Supply cables of a 250 A distribution box are clamped straight onto its copper bars, which are 12 mm high, 10 mm thick and have no holes. This part is the body that grips the bar and takes the clamping screw. Datum: the bar's front face and centreline.

- Bare conductors of 16 to 120 mm², up to about 14 mm across, lie over the bar's front at right angles to it.
- An M8 screw on the centreline, tightened to 10 N m, presses them through a plate 17.4 mm wide and 4 mm thick. The plate must not turn.
- The body must hang on the bar by itself before the screw is tight.
- Clearance to other phases: 8 mm. So stay within 17 mm to each side of the screw, and 37 mm above the centreline.
- 10,000 a year; -25 to +40 °C.

With no holes in the bar, the terminal has to reach round it and react the screw's force from behind. It is a stirrup stamped and bent from 5 mm S355 strip, tapped M8, case-hardened and zinc-plated.

At 10 N m the screw pushes with about 10 / (0.2 x 0.008) = 6,250 N, half of it in each cheek. A cheek is C-shaped, and its spine above the bar is 17 mm wide. There the stress is 3,125 x 16.5 / 241 + 3,125 / 85 = 251 MPa, against a yield of 355. The toe behind the bar is 11 mm deep and sees about the same.

The cheeks stand 18 mm apart, which guides the plate with 0.3 mm a side and keeps it from turning. The roof is 22 mm from the bar. The raised plate stops in its bends and leaves 15.5 mm for the cable.

The spine lies on top, so the terminal hangs from the bar, and a 1.5 mm lip on each toe catches under the lower edge. Overall width is 28 mm.

The model, in FreeCAD:

```python
"""Feed terminal."""

import math

import FreeCAD as App
import Part
from FreeCAD import Vector

BAR_W = 12
BAR_T = 10
BAR_EDGE_R = 0.5
TOE_LIP, HOOK_GAP = 1.5, 1.8

inside, clear, t, bend_r, thread = 18, 22, 5, 4, 8
tip, spine, toe = -13, 25, 11


def with_mirror(points):
    """The right half of an outline, followed by its left half."""
    return [*points, *((-x, y, r) for x, y, r in reversed(points) if x)]


def rounded_face(corners):
    """Face of a closed outline, given as corner points with their radii."""
    ends, arcs = [], []
    for i, (p, radius) in enumerate(corners):
        if not radius:
            ends.append((p, p))
            arcs.append(None)
            continue
        u = (corners[i - 1][0] - p).normalize()
        v = (corners[(i + 1) % len(corners)][0] - p).normalize()
        half = u.getAngle(v) / 2
        setback = radius / math.tan(half)
        start, end = p + u * setback, p + v * setback
        middle = p + (u + v).normalize() * (radius / math.sin(half) - radius)
        ends.append((start, end))
        arcs.append(Part.Arc(start, middle, end).toShape())
    edges = []
    for i, arc in enumerate(arcs):
        if arc:
            edges.append(arc)
        edges.append(Part.LineSegment(ends[i][1], ends[(i + 1) % len(ends)][0]).toShape())
    return Part.Face(Part.Wire(edges))


x, top, back, r = inside / 2, clear + t, -BAR_T - toe, t / 2
throat, lip_root, bevel = BAR_W / 2 - BAR_EDGE_R + r, -BAR_W / 2 - BAR_EDGE_R, 1.7 * t

# Section of the bent strip, in X and Z
section = with_mirror([(x, clear, bend_r), (x, back, 0), (x + t, back, 0), (x + t, top, bend_r + t)])
strip = rounded_face([(Vector(px, tip, pz), pr) for px, pz, pr in section])
stirrup = strip.extrude(Vector(0, spine - tip, 0))

# A lip on a terminal's toe reaches under the bar's lower edge
lip = [(lip_root, -BAR_T), (lip_root - TOE_LIP / 2, TOE_LIP - BAR_T)]
mouth = [(tip, top + t), (tip, HOOK_GAP), (throat, HOOK_GAP), (throat, -BAR_T)]
rim = [
    (tip, TOE_LIP - BAR_T),
    (tip, back + t),
    (0, back),
    (spine - bevel, back),
    (spine, back + bevel),
    (spine, top + t),
]
cheek = rounded_face(
    [(Vector(-inside, py, pz), r / 2 if (py, pz) in lip else r) for py, pz in mouth + lip + rim]
)
stirrup = stirrup.common(cheek.extrude(Vector(2 * inside, 0, 0)))

hole = Part.makeCylinder(thread / 2, t + 2, Vector(0, 0, clear - 1))
result = stirrup.cut(hole)
Part.show(result)
```
